Design the housing that holds a rod lock on top of the right arm of a tow bar. It is welded to an aluminium arm whose top is a 22 mm radius about the rod's axis. Positions are along the arm from the lock's pin, toward the pivot, and up from the rod's axis.

- Lock: 12 mm thick and 27.8 mm high, from 13.7 to 41.5 mm up, with its tooth in an opening in the arm's top; its tooth end rises about 4 mm. It goes in after welding and coating.
- Pin: 8 mm, at 0 and 33 mm up, with 40.5 mm between head and clip.
- Cam: at 48 and 33 mm up, in bushes 12 mm long, 16 mm outside diameter inboard and 12 mm outboard.
- Spring: 9 mm, upright at 66 mm, its top 51.5 mm up.
- Cam stop: a 5 × 12 mm pin at 36.5 and 28 mm up, standing 2.5 mm out of the inboard face.

The lock pulls the pin toward the pivot with 9.6 kN. Spray and grit must be kept out by caps on any opening. 3,000 a year.

Every cross-section is the same but for holes, so this is an extrusion in 6061-T6, which welds to the arm. It is sawn, milled, and reamed in line after welding.

A 12.6 mm channel runs right through, open at both ends, so the lock can slide in lengthwise once the housing is welded and coated. Its roof is 50.5 mm up, 28.5 mm above the arm's top, so the lock passes over the arm and then drops into the opening. The ends are bevelled at 45°, which gives each cap a flat seat and leaves the base 166 mm long for the welds.

The width of 40 mm comes from the pin, less 0.5 mm of play. It leaves walls of 13.7 mm, enough for the 12 mm bushes. Half the lock's pull on one wall is 4,800 / (8 × 13.7) = 44 MPa, which aluminium bears easily.

The underside is a saddle of 22 mm radius that sits on the arm. A 9.5 mm pocket, 1 mm deep in the roof, keeps the spring upright. The cam's bore is stepped, 16 mm inboard and 12 mm outboard, to suit its bushes.

CAD program (CadQuery, mm):

```python
"""Right lock housing.

x runs forward along the arm, with 0 at the pivot at its front end, so the lock's pin is at x = -476.
z is up from the rod's axis, and +y is inboard.
"""

from math import asin, cos, degrees, radians, sin
import cadquery as cq

CROWN_R = 22
HOUSING_X, HOUSING_HALF, HOUSING_ROOF, HOUSING_W = -451, 83, 51, 40
HOUSING_LOW, EAVES, HOUSING_TOP = 13, 44, 53.5
PIN_X = -476
CAM_X = -428
LOCK_Z = 33
PIN_D = 8
CHANNEL_W = 12.6
CHANNEL_ROOF = 50.5
HOOK_X = -410
CAM_D = 14
STUB_D = 10
CAM_BUSH_WALL = 1
CAM_FLANGE_T = 2.5
NOTCH_R = 12.5
NOTCH_W = 6
NOTCH_HALF = 57
STOP_PIN = 5
STOP_PIN_LONG = 12
LEVER_D = 10
LIFT = 115
SPRING_TOP = 51.5
SPRING_SEAT = 9.5
SPAN = CAM_X - PIN_X
LEVER_REST = degrees(asin((LEVER_D + PIN_D) / 2 / SPAN))
THROW_REST = LEVER_REST - 90  # angle of the cam's eccentric at rest, 90 degrees behind the hand lever that turns the cam
STOP_PIN_AT = THROW_REST + LIFT - NOTCH_HALF - degrees((NOTCH_W - STOP_PIN) / 2 / NOTCH_R)


def polar(r, angle):
    return r * cos(radians(angle)), r * sin(radians(angle))


def housing_section():
    """The extrusion: the lock slides into its channel from the front end, after welding and coating."""
    y = HOUSING_W / 2
    plane = cq.Workplane("YZ", origin=(HOUSING_X, 0, 0))
    crown = plane.circle(CROWN_R).extrude(HOUSING_HALF + 1, both=True)
    channel = (
        plane.rect(CHANNEL_W, 2 * CHANNEL_ROOF)
        .extrude(HOUSING_HALF + 1, both=True)
        .edges("|X")
        .fillet(1)
    )
    return (
        plane.moveTo(-y, EAVES)
        .lineTo(-y, HOUSING_LOW)
        .lineTo(y, HOUSING_LOW)
        .lineTo(y, EAVES)
        .threePointArc((0, HOUSING_TOP), (-y, EAVES))
        .close()
        .extrude(HOUSING_HALF, both=True)
        .edges("|X")
        .edges(">Z")
        .fillet(6)
        .cut(crown)
        .cut(channel)
    )


def stop_pin_place():
    x, z = polar(NOTCH_R, STOP_PIN_AT)
    return CAM_X - x, LOCK_Z + z


side = 1

# 45 degree slopes at both ends of the roof
gable = HOUSING_ROOF + HOUSING_TOP
slopes = (
    cq.Workplane("XZ")
    .polyline([(HOUSING_X - gable, 0), (HOUSING_X + gable, 0), (HOUSING_X, gable)])
    .close()
    .extrude(HOUSING_W, both=True)
)

spring_seat = cq.Workplane("XY", origin=(HOOK_X, 0, 0)).circle(SPRING_SEAT / 2).extrude(SPRING_TOP)

pin_hole = (
    cq.Workplane("XZ", origin=(PIN_X, 0, LOCK_Z))
    .circle((PIN_D + 0.05) / 2)
    .extrude(HOUSING_W, both=True)
)

cam_plane = cq.Workplane("XZ", origin=(CAM_X, 0, LOCK_Z))
stub_hole = cam_plane.circle(STUB_D / 2 + CAM_BUSH_WALL).extrude(HOUSING_W, both=True)
cam_hole = cam_plane.circle(CAM_D / 2 + CAM_BUSH_WALL).extrude(-side * HOUSING_W)

x, z = stop_pin_place()
stop_pin_hole = (
    cq.Workplane("XZ", origin=(x, side * HOUSING_W / 2, z))
    .circle((STOP_PIN - 0.03) / 2)
    .extrude(side * (STOP_PIN_LONG - CAM_FLANGE_T + 1))
)

result = (
    housing_section()
    .intersect(slopes)
    .cut(spring_seat)
    .cut(pin_hole)
    .cut(stub_hole)
    .cut(cam_hole)
    .cut(stop_pin_hole)
)
```
